- Three 20 AWG motor leads, each about 1.8 mm thick, run along the top of a drone's arm beneath the propeller. They need cover from blades, grass and grit.
- The arm's top is flat and 10 mm wide.
- Measured inward from the motor's axis, a soft guard ends at 19 mm and a nut pocket that must stay open begins at 73 mm.
- No holes may be made in the arm.
- Students should be able to see the leads.
- Outdoor use, with knocks in crashes; 6,000 a year.

The cross-section is the same all along, so the cover is an extruded duct sawn to length. Polycarbonate is clear enough to show the leads and tough enough for knocks.

The duct is 9.6 mm wide and 4 mm high with 0.8 mm walls. That leaves 8 × 2.4 mm inside, against 5.4 × 1.8 mm for three leads side by side. It is closed all round: the floor stiffens the thin walls and gives a flat about 7 mm wide for double-sided tape, so the arm needs no holes. The drawback is that the leads must be threaded through before they are soldered.

The upper corners are rounded to 2.5 mm, so grass slides off. At 51 mm long, and starting 20.5 mm from the motor's axis, it ends at 71.5 mm, clear of both guard and nut pocket.

The part in CadQuery (millimetres):

```python
"""Front cover. x = 0 is its outer end, 20.5 mm inward from the motor's axis; it runs inward along -x. z = 0 is the arm's top."""

import cadquery as cq

COVER_W, COVER_H, COVER_WALL = 9.6, 4, 0.8
COVER_FOOT_R, COVER_TOP_R = 1.2, 2.5
FRONT_COVER_L = 51


def cover_body(length, inset):
    return (
        cq.Workplane("YZ", origin=(0, 0, COVER_H / 2))
        .rect(COVER_W - 2 * inset, COVER_H - 2 * inset)
        .extrude(-length)
        .edges("|X and <Z")
        .fillet(COVER_FOOT_R - inset)
        .edges("|X and >Z")
        .fillet(COVER_TOP_R - inset)
    )


length = FRONT_COVER_L

result = cover_body(length, 0).cut(cover_body(length, COVER_WALL))
```
